A wooden arm's upper link is two bent plates side by side. At the bend they need a cross piece, next to the pivots of two syringes, and a water tube has to get past it.

- Datum: middle of the seats, x along them.
- Plates: inner faces at ±15.75 mm, 3 mm thick, seats 20 mm long.
- A soft 5 mm tube passes nearly square through the piece at about x = -6, close to the middle. It sways as its syringe swings, and must neither chafe nor kink.
- Syringes push on pins nearby with up to 40 N; the plates must stay parallel.
- Outside the plates there is free room.
- Yearly need: 2,000.

The tube wants to pass where the spacer has to be, so the spacer gives way with an open notch instead of a hole. The notch is 14 mm wide and 14 mm deep, from the edge at x = -12 to x = 2. A 5 mm tube has 4.5 mm free on each side to sway. The notch's inner corners are rounded to 5 mm.

Behind the notch a strip 10 mm wide still runs from plate to plate and keeps them parallel. Beside it stand two legs, 8.7 mm wide, which back up the tabs over their full 20 mm.

The body is 24 x 31.5 mm, of 3 mm MDF, laser-cut. Its tabs stand 1.5 mm proud of the plates, in the free room outside, and are glued.

The model, in build123d:

```python
"""Knee spacer."""

from build123d import *

T = 3
PLAY = 0.25  # between plates that move past each other
TAB = 20
TUBE_D = 5  # PVC tube 3 x 5
FORE_IN = 12.5
BOOM_IN = FORE_IN + T + PLAY
SPACER_L, TUBE_NOTCH_W, TUBE_NOTCH_L = 24, 14, 14
KNEE_PROUD = 1.5  # the knee spacer's tabs stand out of the plates


def make_arm_spacer():
    with BuildPart() as spacer:
        with BuildSketch():
            Rectangle(SPACER_L, 2 * BOOM_IN)
            RectangleRounded(TAB, 2 * (BOOM_IN + T), 0.5)
        extrude(amount=T / 2, both=True)
    return spacer.part


with BuildPart() as spacer:
    add(make_arm_spacer())
    with BuildSketch():
        RectangleRounded(TAB, 2 * (BOOM_IN + T + KNEE_PROUD), 0.5)
    extrude(amount=T / 2, both=True)
    with BuildSketch(), Locations((-SPACER_L / 2, 0)):  # passes the elbow tube
        RectangleRounded(2 * TUBE_NOTCH_L, TUBE_NOTCH_W, TUBE_D)
    extrude(amount=T / 2, both=True, mode=Mode.SUBTRACT)

result = spacer.part
```
